A robot arm for 350 kg needs a foot, 60 a year, that holds it to a concrete floor within 1 m square and gives its cables room for a loose loop round the turning axis. From that axis at floor level: a hollow reducer sits 215 mm up (380 mm spigot, 24 M12 on a 430 mm circle), with a 90 mm tube turning in a 110 × 12 mm seal at its centre; a 416 × 132 mm stop rail lies 200 mm up, centred 316 mm to one side, on eight M12 and two 16 mm dowels. A 440 × 132 mm plug plate stands 400 mm out on that side, a 310 × 128 mm door 435 mm out in front, both centred about 110 mm up, and a 692 mm cover closes the bottom. The reducer tips the foot with 42 kN·m, 84 for a moment; a crash pushes the rail with 165 kN.

The foot has to be stiff and hollow at once, so it is a ductile iron dome on a plate. The dome narrows from 340 mm radius to 250 under the reducer, with 18 mm walls, and the cable loop lies inside it. Two boxes grow out of it for the door and the plug plate, and the plug box's roof carries the rail's pad.

Such a cavity needs complicated cores. At 60 a year I print the sand instead of paying for core boxes.

The plate is 890 × 820 × 40 mm. Only two strips, 140 mm wide but down to 60 where the bottom cover's recess cuts into them, are milled to stand on the floor; the middle is relieved by 6 mm. Eight 26 mm holes for M24 anchors go through the strips, at ±300 by ±375 and ±395 by ±300 mm. M24 anchors in concrete need about 120 mm between them, or they split the floor. In one row along each strip, at ±310 and ±390 mm, the holes of each pair would be only 80 mm apart; staggered, they are 121. With 84 kN·m across the diagonal, the worst anchor sees about 43 kN.

The reducer's face and bore, the rail's pad and the feet are milled from 3 mm of stock.

CAD program (build123d, mm):

```python
"""Base."""

import math
from collections import namedtuple
from functools import cache
from build123d import *

STOCK = 3  # on machined faces of castings
LEAD = 1  # lead-in of seats and spigots
CAST_BREAK = 1
BREAK_RUN = 0.5
CAST_ROUND = 3  # on edges that stay as cast
TOOLING = 9
ZERO_HOLE = (6, 10)  # one in each link of an axis: a two-pin gauge enters both when the axis is at its zero
DOWEL_PLAY = 0.03
PLATE_X, PLATE_Y, PLATE_T, PLATE_R = 890, 820, 40, 60
FOOT_W, FOOT_RELIEF = 140, 6
ANCHORS = [(sx * x, sy * y) for x, y in ((300, 375), (395, 300)) for sx in (-1, 1) for sy in (-1, 1)]  # for M24; staggered, since in concrete they need 120 between them
BASE_TOP, BASE_DECK, BASE_WALL = 215, (170, 195), 18
DOME = [(340, 30), (320, 110), (284, 174), (250, 210)]  # radius, height
SERVICE_BOX, PLUG_BOX = (-435, 340, 180), (400, 500, 200)  # end face, width, height
DOOR = (310, 128)
PLUG_PLATE = (440, 132)
DOOR_Z, PLUG_PLATE_Z, PANEL_RIM = 108, 114, 20
EARTH_LUG = (0, 360, 80)  # behind the plug plate
DOME_BOSS_R, DOME_BOSS_Z, DRAIN_ANGLE, DRAIN_L = 274, 193, -67.5, 100  # two bosses on the dome: the zero of axis 1 and its reducer's drain
BASE_RIB, BASE_RIB_Y = [(-60, 172), (-60, 44, 10), (-15, 44, 20), (140, 112, 14), (140, 172)], (165, 185)  # faces the plug plate, through whose opening its clips are reached
BASE_CLIPS = [(35, -40, 60), (25, 50, 98), (25, 120, 130)]  # bundle, x, z
FLOOR_COVER = (692, 3)
FLOOR_RECESS = 12
FLOOR_SCREW_R = 335
RAIL, RAIL_Y, RAIL_Z, RAIL_BOLT_Y = (416, 132, 50), 316, 200, 53  # the stop of axis 1: length, width, height; then its place, and its bolts' distance from its middle line
STOP_DOWEL = (16, 40)  # hardened: diameter, length; two key the rail, tight in this casting and a slip fit in the rail
SWING_PILOT = 380
SWING_CASE_D = 476
SWING_BOLTS = 24
SWING_CASE_R = 215
TUBE_D = 90
CLIP_REACH = 8
HIGH = (Align.CENTER, Align.CENTER, Align.MAX)
UP = (0, 0, 1)
DOWN = (0, 0, -1)
FAR = (0, 1, 0)
NEAR = (0, -1, 0)
FRONT = (-1, 0, 0)


def polar(r, angle):
    return r * math.cos(math.radians(angle)), r * math.sin(math.radians(angle))


def ring(count, r, start=0.0):
    return [polar(r, start + 360 * k / count) for k in range(count)]


def on(origin, normal):
    """A face's plane. Its own x is the piece's x, or y on faces that look along x."""
    return Plane(origin, x_dir=(0, 1, 0) if abs(normal[0]) == 1 else (1, 0, 0), z_dir=normal)


def joined(arcs):
    """A face from (start, heading, end) arcs with straight lines between them."""
    edges = []
    for (start, heading, end), (following, _, _) in zip(arcs, arcs[1:] + arcs[:1]):
        if (end - start).length > 1e-6:
            edges.append(Edge.make_tangent_arc(start, heading, end))
        edges.append(Edge.make_line(end, following))
    return Face(Wire(edges))


def rounded(corners, radius=0):
    """A polygon whose corners (x, y) or (x, y, radius) are rounded."""
    points, arcs = [Vector(c[0], c[1]) for c in corners], []
    for k, corner in enumerate(corners):
        a, b = (points[k - 1] - points[k]).normalized(), (points[(k + 1) % len(points)] - points[k]).normalized()
        reach = (corner[2] if len(corner) > 2 else radius) / math.tan(math.radians(a.get_angle(b)) / 2)
        arcs.append((points[k] + a * reach, -a, points[k] + b * reach))
    return joined(arcs)


def oblong(x0, x1, y0, y1, radius=0):
    return rounded([(x0, y0), (x1, y0), (x1, y1), (x0, y1)], radius)


def centred(length, width, radius):
    return oblong(-length / 2, length / 2, -width / 2, width / 2, radius)


def disc(x, y, r):
    return Face(Wire.make_circle(r, Plane((x, y, 0))))


def slab(outline, axis, a, b, edge=0):
    """An outline on the two other axes, extruded from a to b along "x", "y" or "z", with rounded rims."""
    a, b = sorted((a, b))
    plane = {"x": Plane.YZ.offset(a), "y": Plane.XZ.offset(-b), "z": Plane.XY.offset(a)}[axis]
    with BuildPart() as part:
        extrude(plane * outline, amount=b - a, dir=plane.z_dir)
        if edge:
            ends = part.faces().filter_by(plane).sort_by(Axis(plane.origin, plane.z_dir))
            fillet(ends[0].edges() + ends[-1].edges(), edge)
    return part.part


def turned(profile, plane=Plane.XY):
    """A profile of (radius, height) or (radius, height, corner radius), revolved about the plane's normal."""
    with BuildPart() as part:
        revolve(Plane(plane.origin, plane.x_dir, -plane.y_dir) * rounded(profile), Axis(plane.origin, plane.z_dir))
    return part.part


def tube(bore, outside, a, b, plane=Plane.XY):
    return turned([(bore / 2, a), (outside / 2, a), (outside / 2, b), (bore / 2, b)], plane)


PAD_CORNER, HEADROOM, OVERRUN = 10, 9, 3
Facing = namedtuple("Facing", "plane outer inner", defaults=[0])
Pad = namedtuple("Pad", "plane length width over", defaults=[HEADROOM])
Bore = namedtuple("Bore", "plane d depth cored lead", defaults=[0, LEAD])
Spigot = namedtuple("Spigot", "plane d height around lead", defaults=[LEAD])
Slot = namedtuple("Slot", "plane width depth length")  # along the plane's y, open at both ends
Undercut = namedtuple("Undercut", "plane outer inner cutter")  # the back of a flange, where bolt heads bear; cutter: a disc's diameter, width and neck
Holes = namedtuple("Holes", "plane spots d depth kind well pitch lead", defaults=["drill", None, None, 0])  # kind: drill, tap, ream, sink or hold; well: counterbore (d, depth); lead: chamfer at the mouth
Rim = namedtuple("Rim", "plane d size", defaults=[CAST_BREAK])  # the chamfer round a round face
Border = namedtuple("Border", "plane outline size inside", defaults=[CAST_BREAK, False])  # the chamfer round any other face, or inside a pocket's mouth


def mouth_d(holes):
    return holes.well[0] if holes.well else holes.d


def border_path(cut):
    """The way of the chamfer cutter's point."""
    return cut.outline.outer_wire().offset_2d(-BREAK_RUN if cut.inside else BREAK_RUN, Kind.INTERSECTION)


def border_chip(cut):
    depth = cut.size + BREAK_RUN
    floor = cut.plane.offset(-depth) * Face(border_path(cut))
    with BuildPart() as chip:
        if not cut.inside:
            extrude(floor, amount=depth, dir=cut.plane.z_dir)
        extrude(floor, amount=depth, dir=cut.plane.z_dir, taper=-45 if cut.inside else 45, mode=Mode.ADD if cut.inside else Mode.SUBTRACT)
    return chip.part


def machine(cuts):
    """Cuts the features into the part that is being built."""
    for cut in cuts.values():
        if isinstance(cut, Facing):
            r = max(cut.inner / 2 - OVERRUN, 0)
            add(turned([(r, 0), (cut.outer / 2, 0), (cut.outer / 2, HEADROOM), (r, HEADROOM)], cut.plane), mode=Mode.SUBTRACT)
        elif isinstance(cut, Pad):
            extrude(cut.plane * oblong(-cut.length / 2, cut.length / 2, -cut.width / 2, cut.width / 2, PAD_CORNER), amount=cut.over, dir=cut.plane.z_dir, mode=Mode.SUBTRACT)
        elif isinstance(cut, Slot):
            with Locations(cut.plane):
                Box(cut.width, cut.length, cut.depth, align=HIGH, mode=Mode.SUBTRACT)
        elif isinstance(cut, Undercut):
            add(tube(cut.inner, cut.outer, 0, cut.cutter[1], cut.plane), mode=Mode.SUBTRACT)
        elif isinstance(cut, Bore):
            r = cut.d / 2
            mouth = [(r, -cut.lead), (r + cut.lead, 0)] if cut.lead else [(r, 0)]
            add(turned([(0, -cut.depth), (r, -cut.depth), *mouth, (0, 0)], cut.plane), mode=Mode.SUBTRACT)
        elif isinstance(cut, Spigot):
            r = cut.d / 2
            add(turned([(r, -cut.height), (cut.around / 2, -cut.height), (cut.around / 2, HEADROOM), (r - cut.lead, HEADROOM), (r - cut.lead, 0), (r, -cut.lead)], cut.plane), mode=Mode.SUBTRACT)
        elif isinstance(cut, Rim):
            r = cut.d / 2
            add(turned([(r - cut.size, 0), (r + BREAK_RUN, -cut.size - BREAK_RUN), (r + BREAK_RUN, 0)], cut.plane), mode=Mode.SUBTRACT)
        elif isinstance(cut, Border):
            add(border_chip(cut), mode=Mode.SUBTRACT)
        else:
            with Locations(*places(cut)):
                Cylinder(cut.d / 2, cut.depth, align=HIGH, mode=Mode.SUBTRACT)
                if cut.lead:
                    Cone(mouth_d(cut) / 2 - BREAK_RUN, mouth_d(cut) / 2 + cut.lead, cut.lead + BREAK_RUN, align=HIGH, mode=Mode.SUBTRACT)
                if cut.kind == "sink":
                    Cone(cut.d / 2, cut.well / 2, (cut.well - cut.d) / 2, align=HIGH, mode=Mode.SUBTRACT)
                elif cut.well:
                    Cylinder(cut.well[0] / 2, cut.well[1], align=HIGH, mode=Mode.SUBTRACT)
                if cut.kind == "hold":
                    with Locations((0, 0, -cut.well[1])):
                        Cone(1, cut.well[0] / 2, 0.6 * (cut.well[0] / 2 - 1), align=HIGH, mode=Mode.SUBTRACT)


def places(holes, lift=0.0, frame=Location()):
    """Where the screws of these holes stand, their heads lifted from the plane."""
    return [frame * holes.plane.location * Pos(x, y, lift) for x, y in holes.spots]


def zero_hole(mouth, way):
    return Holes(Plane(mouth, z_dir=way), [(0, 0)], *ZERO_HOLE, "ream")


def clip_screws(frames, depth):
    """A P-clip's frame lies under its bundle, which runs along y."""
    planes = [Plane(frame * Pos(d / 2 + CLIP_REACH, 0, 0)) for d, frame in frames]
    return Holes(planes[0], [tuple(planes[0].to_local_coords(plane.origin))[:2] for plane in planes], 6, depth, "tap")


def panel_screws(size):
    return [(k * (size[0] / 2 - 10), s * (size[1] / 2 - 10)) for k in (-1, 0, 1) for s in (-1, 1)]


DOOR_FACE, PLUG_FACE = on((SERVICE_BOX[0], 0, DOOR_Z), FRONT), on((0, PLUG_BOX[0], PLUG_PLATE_Z), FAR)
RAIL_FACE, FLOOR_FACE = on((0, RAIL_Y, RAIL_Z), UP), on((0, 0, FLOOR_RECESS), DOWN)
RAIL_BOLTS, RAIL_DOWELS = ([(x, side * RAIL_BOLT_Y) for x in row for side in (-1, 1)] for row in ((-190, -60, 60, 190), (0,)))
FLOOR_SCREWS = ring(12, FLOOR_SCREW_R, 15)
DRAIN = Plane((*polar(DOME_BOSS_R, DRAIN_ANGLE), DOME_BOSS_Z), z_dir=(*polar(1, DRAIN_ANGLE), 0))
RIB_CLIPS = [(d, Plane((x, BASE_RIB_Y[1], z), x_dir=UP, z_dir=FAR).location) for d, x, z in BASE_CLIPS]
BASE_RING, FOOT_FACES = SWING_CASE_D + 8, [on((0, side * (PLATE_Y - FOOT_W) / 2, 0), DOWN) for side in (-1, 1)]
FOOT_OUTLINES = [rounded([(-PLATE_X / 2, -side * FOOT_W / 2), (PLATE_X / 2, -side * FOOT_W / 2), (PLATE_X / 2, side * FOOT_W / 2, PLATE_R), (-PLATE_X / 2, side * FOOT_W / 2, PLATE_R)][::side]) for side in (1, -1)]
BASE_CUTS = {
    "tooling holes": Holes(on((0, 0, PLATE_T), UP), [(x, y) for x in (-395, 395) for y in (-225, 225)], TOOLING, PLATE_T),
    "front foot": Pad(FOOT_FACES[0], PLATE_X + 20, FOOT_W + 20),
    "front foot edge": Border(FOOT_FACES[0], FOOT_OUTLINES[0]),
    "rear foot": Pad(FOOT_FACES[1], PLATE_X + 20, FOOT_W + 20),
    "rear foot edge": Border(FOOT_FACES[1], FOOT_OUTLINES[1]),
    "reducer face": Facing(on((0, 0, BASE_TOP), UP), SWING_CASE_D + 20, SWING_PILOT - 2 * STOCK),
    "reducer face edge": Rim(on((0, 0, BASE_TOP), UP), BASE_RING),
    "reducer seat": Bore(on((0, 0, BASE_TOP), UP), SWING_PILOT, 18, SWING_PILOT - 2 * STOCK),
    "seal seat": Bore(on((0, 0, BASE_DECK[1]), UP), 110, 13, TUBE_D + 8),
    "reducer bolts": Holes(on((0, 0, BASE_TOP), UP), ring(SWING_BOLTS, SWING_CASE_R), 12, 28, "tap"),
    "stop pad": Pad(RAIL_FACE, RAIL[0] + 24, RAIL[1] + 10),
    "stop bolts": Holes(RAIL_FACE, RAIL_BOLTS, 12, 26, "tap"),
    "stop dowels": Holes(RAIL_FACE, RAIL_DOWELS, STOP_DOWEL[0] - DOWEL_PLAY, STOP_DOWEL[1] / 2, "ream"),
    "grease way": Holes(DRAIN, [(0, 0)], 9, DRAIN_L),
    "grease port": Holes(DRAIN, [(0, 0)], 10, 12, "tap", pitch=1),
    "zero hole": zero_hole((0, -DOME_BOSS_R, DOME_BOSS_Z), NEAR),
    "floor screws": Holes(FLOOR_FACE, FLOOR_SCREWS, 6, 13, "tap"),
    "clip screws": clip_screws(RIB_CLIPS, 13),
    "earth screws": Holes(on(EARTH_LUG, FAR), [(0, 0)], 8, 18, "tap"),
    "anchor holes": Holes(on((0, 0, PLATE_T), UP), ANCHORS, 26, PLATE_T + 1),
    "door screws": Holes(DOOR_FACE, panel_screws(DOOR), 6, BASE_WALL + 2, "tap"),
    "plug plate screws": Holes(PLUG_FACE, panel_screws(PLUG_PLATE), 6, BASE_WALL + 2, "tap"),
}


def dome(inset, top):
    with BuildPart() as part:
        with BuildSketch(Plane.XZ):
            with BuildLine():
                curve = Spline(*[(r - inset * (1 + 0.1 * k), z - inset * 0.1 * k * k / 2) for k, (r, z) in enumerate(DOME)])
                Polyline(curve @ 1, (0, (curve @ 1).Y), (0, top), ((curve @ 0).X, top), curve @ 0)
            make_face()
        revolve(axis=Axis.Z)
    return part.part


@cache
def base_casting():
    (end, wide, high), (back, broad, tall), w = SERVICE_BOX, PLUG_BOX, BASE_WALL
    with BuildPart() as room:
        add(dome(w, -10))
        add(slab(oblong(-400, 400, -400, 400), "z", BASE_DECK[0], 300), mode=Mode.SUBTRACT)
        add(slab(oblong(w - wide / 2, wide / 2 - w, PLATE_T + 4, high - w, 10), "x", end + w, -150))
        add(slab(oblong(w - broad / 2, broad / 2 - w, PLATE_T + 4, BASE_DECK[0] - 2, 10), "y", 130, back - w))
    with BuildPart() as base:
        add(slab(oblong(-PLATE_X / 2, PLATE_X / 2, -PLATE_Y / 2, PLATE_Y / 2, PLATE_R), "z", -STOCK, PLATE_T))
        fillet(base.faces().sort_by(Axis.Z)[-1].edges(), 6)
        add(slab(oblong(-500, 500, FOOT_W - PLATE_Y / 2, PLATE_Y / 2 - FOOT_W), "z", -10, FOOT_RELIEF), mode=Mode.SUBTRACT)
        add(dome(0, 20))
        add(slab(rounded([(-wide / 2, 20), (wide / 2, 20), (wide / 2, high, 14), (-wide / 2, high, 14)]), "x", end, -150, CAST_ROUND))
        add(slab(rounded([(-broad / 2, 20), (broad / 2, 20), (broad / 2, tall, 14), (-broad / 2, tall, 14)]), "y", 110, back, CAST_ROUND))
        add(slab(disc(0, 0, BASE_RING / 2), "z", 190, BASE_TOP + STOCK))
        add(room.part, mode=Mode.SUBTRACT)
        add(slab(oblong(EARTH_LUG[0] - 15, EARTH_LUG[0] + 15, PLATE_T - 8, EARTH_LUG[2] + 14, 8), "y", EARTH_LUG[1] - 26, EARTH_LUG[1]))
        add(slab(disc(0, 0, FLOOR_COVER[0] / 2 + 4), "z", -10, FLOOR_RECESS), mode=Mode.SUBTRACT)
        add(slab(rounded(BASE_RIB), "y", *BASE_RIB_Y))
        add(slab(Pos(0, RAIL_Y) * centred(RAIL[0] + 4, RAIL[1] + 4, 8), "z", tall - 39, RAIL_Z + STOCK))
        add(slab(Pos(0, RAIL_Y) * centred(RAIL[0] + 30, RAIL[1] + 12, 8), "z", RAIL_Z + STOCK, 240), mode=Mode.SUBTRACT)
        for mouth in (DRAIN, BASE_CUTS["zero hole"].plane):
            add(turned([(0, -24), (12, -24), (12, 0, 2), (0, 0)], mouth))
        add(slab(disc(0, 0, SWING_PILOT / 2 - STOCK), "z", BASE_DECK[1], 240), mode=Mode.SUBTRACT)
        add(slab(disc(*polar(DOME_BOSS_R - DRAIN_L - 4, DRAIN_ANGLE), 15), "z", DOME_BOSS_Z - 7, 240), mode=Mode.SUBTRACT)  # sump
        add(turned([(0, BASE_DECK[0] - 1), (TUBE_D / 2 + 12, BASE_DECK[0] - 1), (TUBE_D / 2 + 4, BASE_DECK[0] + 7), (TUBE_D / 2 + 4, 240), (0, 240)]), mode=Mode.SUBTRACT)
        for face, (length, height) in ((DOOR_FACE, DOOR), (PLUG_FACE, PLUG_PLATE)):
            extrude(face * oblong(PANEL_RIM - length / 2, length / 2 - PANEL_RIM, PANEL_RIM - height / 2, height / 2 - PANEL_RIM, 8), amount=w + 2, dir=-face.z_dir, mode=Mode.SUBTRACT)
    return base.part


blank = base_casting()
cuts = BASE_CUTS

with BuildPart() as part:
    add(blank)
    machine(cuts)

result = part.part
```
